This part carries a serving robot's screen head on top of its column; 1,500 a year.

Datum: centreline; Y rearwards from the uprights' rear faces; Z from the lower fixing screws.
- Uprights: 25 mm tubes at X ±46, ending at Z 35. M4 screws come through from the front at Z 0 and 24.
- Neck covers clamp the part from both sides with screws at X ±36. Front seat: Y 25.8, Z 124.1, leaning back 36 degrees. Inside width 108 mm.
- Head shell behind, small computer in front: front seat centred at Y 84.1, Z 227.2, leaning back 25 degrees. Shell screws 150 × 100 mm apart; computer screws 90 × 60, centred 8 mm lower. The computer needs air from behind.
- Top cover and camera: upright rear seat at Y 128. Screws at Z 325, X ±9 for the cover, X −55 and −37 for the camera. Beyond X 24 a switch is in the way.

Someone may push the screen rearwards with 80 N at Z 245.

Four seats, two upright and two leaning, lie one above the other, so a single strip with three bends joins them: upright, 36 degrees, 25 degrees, upright again. It is laser-cut from 4 mm S355, bent with a 7.5 mm inside radius and zinc plated.

The push decides the section. The strip is 117 mm wide on the uprights and narrows to 96 mm for the neck, at Z 53. There 80 N × 192 mm = 15.4 N·m makes 60 MPa. The head gives by about 2.5 mm; 3 mm sheet would give more than twice that. The thickness also takes the four M4 threads for the uprights' screws.

In the head the strip widens to 168 mm, to reach the shell's screws. A 64 mm square opening lets air through to the computer. The tab at the top is lopsided: it runs from X −64, beyond the camera, to X 20, clear of the switch. Holes for tapping screws are plain clearance holes, since those screws bite in the covers.

CAD program (build123d, mm):

```python
"""Head bracket. The origin lies on the floor at the robot's centre: the brief's Y 0 is Y -181 here, and its Z 0 is Z 800."""

import math
from build123d import *

SIDES = (1, -1)  # left, right
CLEAR = {3: 3.4, 4: 4.5, 5: 5.5, 6: 6.6}


def pairs(*places):
    """Each place on the left, followed by its twin on the right."""
    return [(side * x, y) for x, y in places for side in SIDES]


def grid(x, y, across, along):
    """Four places at the corners of a rectangle about (x, y)."""
    return [(x + i * across / 2, y + j * along / 2) for j in SIDES for i in SIDES]


NECK_Y, NECK_Z, NECK_LEAN = -213, 882, 36
NECK = Pos(0, NECK_Y, NECK_Z) * Rot(90 - NECK_LEAN, 0, 0)
NECK_W = 114
NECK_SCREWS = pairs((36, 68))
HEAD_Y, HEAD_Z, HEAD_TILT = -135, 1045, 25
HEAD = Pos(0, HEAD_Y, HEAD_Z) * Rot(90 - HEAD_TILT, 0, 0)
HEAD_SCREWS = grid(0, 0, 150, 100)
TOP_WINDOW_AT = (-46, -39)
TAB_Z, HUMP_SCREW_X, TOP_CAMERA_PITCH = 1125, 9, 18
TUBE = 25
UPRIGHT_X = 46
UPRIGHT_Y = -193.5
UPRIGHT_TOP = 835
FRAME_Y = UPRIGHT_Y + TUBE / 2
BRACKET_T, BRACKET_Z, BRACKET_SCREW_Z, BRACKET_NECK, BRACKET_HEAD, BRACKET_TAB_Y = 4, 790, (800, 824), 22, 42, -57
DISPLAY_AT, DISPLAY_HOLES = (0, -8), (90, 60)
CUT = Mode.SUBTRACT


def tan(degrees):
    return math.tan(math.radians(degrees))


def rod(d, z0, z1, at=(0, 0)):
    return Solid.make_cylinder(d / 2, abs(z1 - z0), Plane((*at, min(z0, z1))))


def round_corners(points):
    """Rounds the open sketch at those of the points that carry a radius as their third number."""
    for x, y, r in (p for p in points if len(p) == 3):
        fillet(vertices().sort_by_distance((x, y, 0))[0], r)


def outline(*points):
    """A polygon; a third number rounds that corner."""
    with BuildSketch() as sketch:
        Polygon(*[p[:2] for p in points], align=None)
        round_corners(points)
    return sketch.sketch if sketch.sketch.faces()[0].normal_at().Z > 0 else Sketch([-sketch.sketch.faces()[0]])


def rounded(length, width, r):
    with BuildSketch() as sketch:
        RectangleRounded(length, width, r)
    return sketch.sketch


def prism(sketch, plane, depth, draft=0):
    """The sketch on that plane, drawn out along its normal and narrowing by the draft."""
    with BuildPart() as part:
        extrude(plane * sketch, amount=depth, taper=draft)
    return part.part


def strip(points, t, r):
    """The section of bent sheet whose middle runs through the points; r is the inside radius."""
    line = [Vector(*p) for p in points]
    ways = [(b - a).normalized() for a, b in zip(line, line[1:])]
    flanks = []
    for side in SIDES:
        flank = []
        for p, a, b in zip(line, ways[:1] + ways, ways + ways[-1:]):
            q = p + Vector(-a.Y - b.Y, a.X + b.X) * (side * t / 2 / (1 + a.dot(b)))
            turn = a.cross(b).Z * side
            flank.append((q.X, q.Y) if abs(turn) < 1e-6 else (q.X, q.Y, r if turn > 0 else r + t))
        flanks.append(flank)
    return outline(*flanks[1], *flanks[0][::-1])


def holes(places, d, z0=-1, z1=20):
    return [rod(d, z0, z1, at) for at in places]


FORWARD = Rot(90, 0, 0)  # turns Z to the front and Y upwards
SIDEWAYS = Plane.YZ  # sketches seen from the left: X to the rear, Y up


def crossing(a, b):
    """Where two lines cross, each given as (y, z, degrees leaning back from upright)."""
    z = (b[0] - a[0] + a[1] * tan(a[2]) - b[1] * tan(b[2])) / (tan(a[2]) - tan(b[2]))
    return a[0] + (z - a[1]) * tan(a[2]), z


def bracket_line():
    """The middle of the head bracket's sheet: up the frame, through the neck, behind the screen, into the hump."""
    half = BRACKET_T / 2
    neck, head = (NECK * Pos(0, 0, -BRACKET_NECK - half)).position, (HEAD * Pos(0, 0, -BRACKET_HEAD - half)).position
    legs = [(FRAME_Y + half, 0, 0), (neck.Y, neck.Z, NECK_LEAN), (head.Y, head.Z, HEAD_TILT), (BRACKET_TAB_Y + half, 0, 0)]
    return [(FRAME_Y + half, BRACKET_Z), *[crossing(a, b) for a, b in zip(legs, legs[1:])], (BRACKET_TAB_Y + half, TAB_Z + 8)]


BRACKET_TAPS = [(side * UPRIGHT_X, z) for z in BRACKET_SCREW_Z for side in SIDES]
TOP_CAMERA_SCREWS = [(TOP_WINDOW_AT[0] + side * TOP_CAMERA_PITCH / 2, TAB_Z) for side in SIDES]
HUMP_SCREWS = pairs((HUMP_SCREW_X, TAB_Z))

neck_half, tab = NECK_W / 2 - 9, (TOP_WINDOW_AT[0] - 18, 20)
with BuildPart() as bracket:
    add(prism(strip(bracket_line(), BRACKET_T, 7.5), SIDEWAYS.offset(-84), 168))
    for side in SIDES:
        for place, corners in (
            (FORWARD, [(UPRIGHT_X + TUBE / 2, 700), (UPRIGHT_X + TUBE / 2, UPRIGHT_TOP + 3), (neck_half, UPRIGHT_TOP + 18), (neck_half, 940), (100, 940), (100, 700)]),
            (HEAD, [(neck_half, -130), (neck_half, -62, 3), (100, -62), (100, -130)]),
            (HEAD, [(abs(tab[side > 0]), 130), (abs(tab[side > 0]), 62, 3), (100, 62), (100, 130)]),
        ):
            add(place * prism(outline(*[(side * p[0], *p[1:]) for p in corners]), Plane.XY.offset(-200), 400), mode=CUT)
    add([FORWARD * rod(d, 0, 200, at) for d, places in ((4, BRACKET_TAPS), (CLEAR[3], TOP_CAMERA_SCREWS), (CLEAR[4], HUMP_SCREWS)) for at in places], mode=CUT)
    add([NECK * hole for hole in holes(NECK_SCREWS, CLEAR[4], -40)], mode=CUT)
    add([HEAD * hole for hole in holes(HEAD_SCREWS, 4, -60) + holes(grid(*DISPLAY_AT, *DISPLAY_HOLES), 4, -60)], mode=CUT)
    add(HEAD * prism(Pos(*DISPLAY_AT) * rounded(64, 64, 10), Plane.XY, -60), mode=CUT)  # air for the display computer

result = bracket.part
```
